A throttle needle sets how fast trapped air leaves the end of an air cylinder. It screws into a stepped hole; depths are from the flat outer face.
- Hole: 8 mm wide to 4.2 mm deep, 7 mm to 8 mm, then M5 x 0.5 to 13.2 mm.
- At 14.5 mm it narrows to a 2 mm outlet, whose edge is the valve seat.
- Air enters from the side between 12.3 and 13.9 mm.
- An O-ring, 5 x 1 mm, seals in the 7 mm bore.
- A round wire snap ring, 7.2 mm inside, lies 1.4 mm deep and must stop the needle from coming out.
- Shut to wide open in two to four turns, with a hand key. It may stand 1 mm proud.
- 10 bar pushes it outward with 38 N.
- It must keep its setting; dry air, -10 to 60 °C.
- Yearly need: 40,000.

All the working faces are round and share one axis, so the needle is turned from free-cutting brass C360 bar, then nickel plated.

The cone grows 0.5 mm in diameter for each millimetre of length. When shut, its 1.5 mm tip passes 1 mm into the outlet and the cone closes on the 2 mm edge. The lift is 1.5 mm, three turns at 0.5 mm pitch. The thread ends 12 mm deep when shut, which leaves the side inlet clear.

A 7.9 mm flange cannot pass the 7.2 mm snap ring. Its chamfer pushes the ring outward into its groove, so forcing the key does not lift the ring out. The 6 mm knob passes through the ring and takes a 3 mm hexagon key. Wide open, it stands 0.4 mm proud.

The O-ring groove has a 5.4 mm root, which squeezes the cord 20%. Its friction also holds the setting.

The model, in build123d:

```python
"""Needle. z = 0 is the top of its flange, 3.1 mm below the hole's outer face when shut; the tip points to -z."""

from math import radians, sqrt, tan
from build123d import *

bore = 32
edge = 0.3
drill_slope, carbide_slope = tan(radians(31)), tan(radians(20))  # height of a 118 and a 140 degree drill point for each mm of radius
recess_d = 8
needle_bore = 7
retainer_d = 8.8
retainer_wire = 0.8
retainer_land = 1
needle_thread = 5
needle_pitch = 0.5
needle_core_l = 14
needle_core = needle_thread - needle_pitch
orifice_d = 2
orifice_deep = needle_core_l + (needle_core - orifice_d) / 2 * carbide_slope
knob_d, knob_l, key_af, key_mouth = 6, 2, 3.05, 4.2  # takes a 3 mm hexagon key
key_l, key_hole_d, key_hole_l = 2.5, 3, 3
needle_lift = 1.5
flange_d, flange_l, collar_d, collar_l = recess_d - 0.1, 0.8, needle_bore - 0.1, 4.6
ring_root = 5.4
ring_groove = 1.3
ring_z = -3.4
needle_relief_d, needle_relief_l, needle_thread_end = 4.2, 1.1, 8.9
tip_d, tip_in = 1.5, 1  # the cone's tip, and how far it passes the seat when shut
retainer_deep = retainer_land + retainer_wire / 2
flange_wide = retainer_deep + retainer_wire / sqrt(2) - (retainer_d - retainer_wire - flange_d) / 2 - edge
flange_shut = flange_wide + needle_lift
needle_l = orifice_deep - flange_shut + tip_in
cone_d = tip_d + (orifice_d - tip_d) * (needle_l - needle_thread_end) / tip_in
ON, UNDER = (Align.CENTER, Align.CENTER, Align.MIN), (Align.CENTER, Align.CENTER, Align.MAX)


def turned(*corners):
    """A section of (diameter, z) corners, revolved about z."""
    with BuildPart() as body:
        with BuildSketch(Plane.XZ):
            Polygon(*[(d / 2, z) for d, z in corners], align=None)
        revolve(axis=Axis.Z)
    return body.part


def groove(root, width, z):
    """The room of an outside groove whose middle lies at z."""
    return turned((root, z - width / 2), (2 * bore, z - width / 2), (2 * bore, z + width / 2), (root, z + width / 2))


def drilled(d, depth, slope=drill_slope):
    """The room that a twist drill leaves below z = 0."""
    return turned((0, 0), (d, 0), (d, -depth), (0, -depth - d / 2 * slope))


needle_profile = [(tip_d, -needle_l), (cone_d, -needle_thread_end),
                  (needle_relief_d, -needle_thread_end), (needle_thread, (needle_thread - needle_relief_d) / 2 - needle_thread_end),
                  (needle_thread, -collar_l), (collar_d, -collar_l), (collar_d, -flange_l),
                  (flange_d, -flange_l), (flange_d, -edge), (flange_d - 2 * edge, 0)]

with BuildPart() as needle:
    add(turned((0, -needle_l), *needle_profile, (0, 0)))
    Cylinder(knob_d / 2, knob_l, align=ON)
    add(groove(ring_root, ring_groove, ring_z), mode=Mode.SUBTRACT)
    add(groove(needle_relief_d, needle_relief_l, -collar_l - needle_relief_l / 2), mode=Mode.SUBTRACT)
    with Locations((0, 0, knob_l)):
        add(drilled(key_hole_d, key_hole_l), mode=Mode.SUBTRACT)
        Cone(0, key_mouth / 2, key_mouth / 2, align=UNDER, mode=Mode.SUBTRACT)
    with BuildSketch(Plane.XY.offset(knob_l)):
        RegularPolygon(key_af / 2, 6, major_radius=False)
    extrude(amount=-key_l, mode=Mode.SUBTRACT)

result = needle.part
```
